Each prong of a prize machine's claw hangs from the claw's body on a pair of these, one at either side. The upper pivot is in a fixed lug 2 mm thick; the lower one is in the prong, pressed to 1.6 mm thick there, and lies 77.9 mm from the first. Both pivots are 2.5 mm rivets. At each grip a pair is pushed endwise with about 7 N, a third of the solenoid's 22 N, while the prong turns by some 45 degrees, up to 1700 times a day, and somebody who yanks the claw by hand may put 100 N on a pair. It is in full view under bright lights, runs without grease and touches soft toys. The yearly need is 2400.

Wear and looks decide here, not strength. With 50 N on one link, the section beside a hole is (8 - 2.6) × 1.5 = 8.1 mm², so the stress is only 6 MPa.

I cut a plain bar with round ends from 1.5 mm stainless 304. It is 8 mm wide, which leaves 2.7 mm of metal round each hole, and 85.9 mm long overall. Stainless needs no plating that could wear through at the pivots and mark the toys.

The two holes set how evenly the prongs close, and they are bearings as well. They are therefore drilled to 2.6 mm after laser cutting, which gives a rivet 0.1 mm of play and a smoother wall than the laser leaves. Tumbling takes the edges off, so that no plush catches, and polishing finishes the faces. The link is symmetrical, so it fits either side and either way up.

CAD program (CadQuery, mm):

```python
"""Claw link."""

import math
import cadquery as cq

COLLAR_Z = -65
ARM_L = 38
ARM_RISE = 33
LINK_PIN, HUB_PIN = (30, COLLAR_Z), (14, -162)  # radius and height of the rivets
KNEE = (HUB_PIN[0] + ARM_L * math.cos(math.radians(ARM_RISE)), HUB_PIN[1] + ARM_L * math.sin(math.radians(ARM_RISE)))
LINK_L = math.dist(LINK_PIN, KNEE)
LINK_W = 8
LINK_T = 1.5
RIVET_HOLE = 2.6


def make_claw_link():
    return (
        cq.Workplane("XY", origin=(0, 0, -LINK_T / 2))
        .center(LINK_L / 2, 0)
        .slot2D(LINK_L + LINK_W, LINK_W)
        .pushPoints([(-LINK_L / 2, 0), (LINK_L / 2, 0)])
        .circle(RIVET_HOLE / 2)
        .extrude(LINK_T)
    )


result = make_claw_link()
```
